The turning top of a propeller motor carries the magnets, drives the propeller and should help to cool the windings.

Heights are above the motor's mounting face, on the shaft's axis.

- Magnet ring: steel, 154 mm bore, 162 mm outside, top at 44 mm. Its magnets run 0.6 mm from the stator.
- Windings reach 44.5 mm, at radii of 61 to 70 mm. The fixed bearing tube, 43 mm across, reaches 42 mm.
- Shaft: 20 mm seat, and above it a head 26 mm across with its underside at 51 mm.
- The propeller's yoke sits at 54 mm, with four M6 screws at ±30 by ±24 mm.
- Peak thrust 540 N, torque 40 N m, 2,050 rpm.
- Air rises through the stator and must get out.
- Rain, dust, chemicals.
- 24,000 a year.

Ribs, vents and bosses in one thin part, at this volume, mean a die casting in A380. The roof is 164 mm across and 3.5 mm thick in the middle, and thinner toward the rim.

With only 0.6 mm between magnets and stator, the ring must run true. The 20 mm shaft seat and the ring's spigot are therefore turned in one chucking. Thrust pulls the bell up against the shaft's head, which lies in a recess above the hub: 540 N on about 184 mm² is 3 MPa, so the press fit does not carry it. Torque goes from the magnets through the roof straight into four M6 bosses, not through the shaft.

For cooling, 24 small blades stand over the windings and throw the air out through 24 vents, each 13 mm wide, round the rim. The blades end 1.1 mm above the windings. Six longer ribs stiffen the roof further in and clear the bearing tube by 2 mm. Cavity and core of the die meet in the vents, so these need no slides.

CAD program (build123d, mm):

```python
"""Motor bell."""

import math
from collections import namedtuple
from build123d import *

Bore = namedtuple("Bore", "at along d depth tap thread ream", defaults=(0, 0, 0))
DOWN = (0, 0, -1)
BOTH = (1, -1)
TAP_DRILL = {3: 2.5, 4: 3.3, 5: 4.2, 6: 5.0, 8: 6.8}
PITCH = {3: 0.5, 4: 0.7, 5: 0.8, 6: 1.0, 8: 1.25}
CORE_DRAFT = 3


def sin(degrees):
    return math.sin(math.radians(degrees))


def tan(degrees):
    return math.tan(math.radians(degrees))


def corners(x, y):
    return [(x, y), (-x, y), (x, -y), (-x, -y)]


def tapped(at, along, size, thread):
    return Bore(at, along, TAP_DRILL[size], thread + 3 * PITCH[size], size, thread)


MOTOR_D = 164
IRON_BORE = 154
IRON_TO = 44
BELL_TOP = 54
SHAFT_SEAT = 20
SHAFT_HEAD = 26
BELL_HUB_Z = 43
SHAFT_HEAD_Z = 51
BELL_VENTS, BELL_VENT_W, BELL_VENT_R, BELL_VENT_Z = 24, 13, 71, 46
YOKE_SCREWS = corners(30, 24)


def level(z):
    """Sketch plane at a height: x across, y up the sheet."""
    return Plane.XY.offset(z)


def outline(points, plane=Plane.XZ):
    """A sketch through corners (u, v), or (u, v, radius) where they are rounded."""
    if sum(a[0] * b[1] - a[1] * b[0] for a, b in zip(points, [*points[1:], points[0]])) < 0:
        points = points[::-1]
    turns = []
    for before, here, after in zip([points[-1], *points], points, [*points[1:], points[0]]):
        corner = Vector(here[:2])
        if len(here) < 3:
            turns.append([corner])
            continue
        back, on = (Vector(before[:2]) - corner).normalized(), (Vector(after[:2]) - corner).normalized()
        half, radius = back.get_angle(on) / 2, here[2]
        middle = corner + (back + on).normalized() * (radius / sin(half) - radius)
        turns.append([corner + back * (radius / tan(half)), middle, corner + on * (radius / tan(half))])
    edges = []
    for turn, following in zip(turns, [*turns[1:], turns[0]]):
        if len(turn) == 3:
            edges.append(Edge.make_three_point_arc(*turn))
        if (turn[-1] - following[0]).length > 1e-6:
            edges.append(Edge.make_line(turn[-1], following[0]))
    return Face(Wire(edges)).moved(plane.location)


def disc(d, plane=Plane.XY, at=(0, 0)):
    return Face(Wire.make_circle(d / 2)).moved(plane.location * Pos(*at))


def oblong(width, height, radius=0, plane=Plane.XY, at=(0, 0)):
    spots = [(at[0] + i * width / 2, at[1] + j * height / 2) for i, j in ((1, 1), (-1, 1), (-1, -1), (1, -1))]
    return outline([(*p, radius) for p in spots] if radius else spots, plane)


def prism(sketch, height, draft=0):
    """A sketch drawn out along its normal, or against it; with draft it narrows as it goes."""
    normal = sketch.normal_at() * math.copysign(1, height)
    if not draft:
        return Solid.extrude(sketch, normal * abs(height))
    seat = Plane(sketch.center(), z_dir=normal).location
    flat = Face(sketch.moved(seat.inverse()).outer_wire())
    solid = Solid.extrude_taper(flat if flat.normal_at().Z > 0 else -flat, (0, 0, abs(height)), draft)
    return (solid if solid.center().Z > 0 else solid.mirror(Plane.XY)).moved(seat)


def pad(sketch, height, draft=0, both=False, mode=Mode.ADD):
    """A drafted extrusion, to one side of the sketch or to both."""
    add([prism(sketch, way * height, draft) for way in (BOTH if both else (1,))], mode=mode)


def pocket(sketch, depth, draft=0, both=False):
    pad(sketch, depth, draft, both, Mode.SUBTRACT)


def drill(bores):
    """Drilled holes with the drill's point, tapped or reamed where they say so."""
    tools = []
    for b in bores:
        wide, deep = (b.tap, b.thread) if b.tap else (b.ream, b.depth - 0.5)
        mouth = [(wide / 2, 0), (wide / 2, deep), (b.d / 2, deep)] if wide else [(b.d / 2, 0)]
        profile = outline([(0, 0), *mouth, (b.d / 2, b.depth), (0, b.depth + b.d / 2 / tan(59))])
        tools.append(Solid.revolve(profile, 360, Axis.Z).moved(Plane(b.at, z_dir=b.along).location))
    add(tools, mode=Mode.SUBTRACT)


def bell_vents():
    """Outlets round the rim, through which the fan throws the air that has risen through the stator."""
    notch = prism(oblong(16, BELL_VENT_W, 2, level(BELL_TOP), (BELL_VENT_R + 7.5, 0)), BELL_VENT_Z - BELL_TOP, CORE_DRAFT)
    return [notch.rotate(Axis.Z, (n + 0.5) * 360 / BELL_VENTS) for n in range(BELL_VENTS)]


def bell_casting():
    r, spigot, top = MOTOR_D / 2, IRON_BORE / 2, BELL_TOP
    section = [(9.6, top + 0.5), (53, top + 0.5), (55, top - 1), (r - 0.3, top - 3, 3), (r, IRON_TO - 0.5), (spigot + 0.6, IRON_TO - 0.5), (spigot + 0.4, IRON_TO - 3),
               (spigot - 2.6, IRON_TO - 3), (spigot - 3, top - 5.5, 1), (54, top - 3.5), (17, top - 3.5, 1.5), (16.5, BELL_HUB_Z), (9, BELL_HUB_Z)]
    with BuildPart() as bell:
        revolve(outline(section), Axis.Z)
        with PolarLocations(0, 6):  # fan ribs
            pad(oblong(42, 3, 1, level(top - 3), (36.5, 0)), -7, CORE_DRAFT)
        with PolarLocations(0, BELL_VENTS):  # fan blades over the windings
            pad(oblong(20, 2.2, 0.8, level(top - 3), (65.5, 0)), BELL_VENT_Z - 0.4 - top + 3, CORE_DRAFT)
        add(bell_vents(), mode=Mode.SUBTRACT)
        with Locations(*YOKE_SCREWS):
            pad(disc(13, level(top - 3)), -9, CORE_DRAFT)
            pocket(disc(4.6, level(top + 0.5)), -10, CORE_DRAFT)
    return bell.part


def bell_holes():
    return [tapped((*at, BELL_TOP), DOWN, 6, 14) for at in YOKE_SCREWS]


spigot, seat = IRON_BORE / 2, SHAFT_SEAT / 2
with BuildPart() as bell:
    add(bell_casting())
    split(bisect_by=level(BELL_TOP), keep=Keep.BOTTOM)
    revolve(outline([(0, 40), (seat, 40), (seat, SHAFT_HEAD_Z - 0.5), (seat + 0.5, SHAFT_HEAD_Z), (SHAFT_HEAD / 2 + 0.5, SHAFT_HEAD_Z), (SHAFT_HEAD / 2 + 0.5, 60), (0, 60)]), Axis.Z, mode=Mode.SUBTRACT)
    revolve(outline([(spigot - 0.5, IRON_TO - 3), (spigot - 0.02, IRON_TO - 2.5), (spigot - 0.02, IRON_TO), (90, IRON_TO), (90, IRON_TO - 3)]), Axis.Z, mode=Mode.SUBTRACT)
    drill(bell_holes())

result = bell.part
```
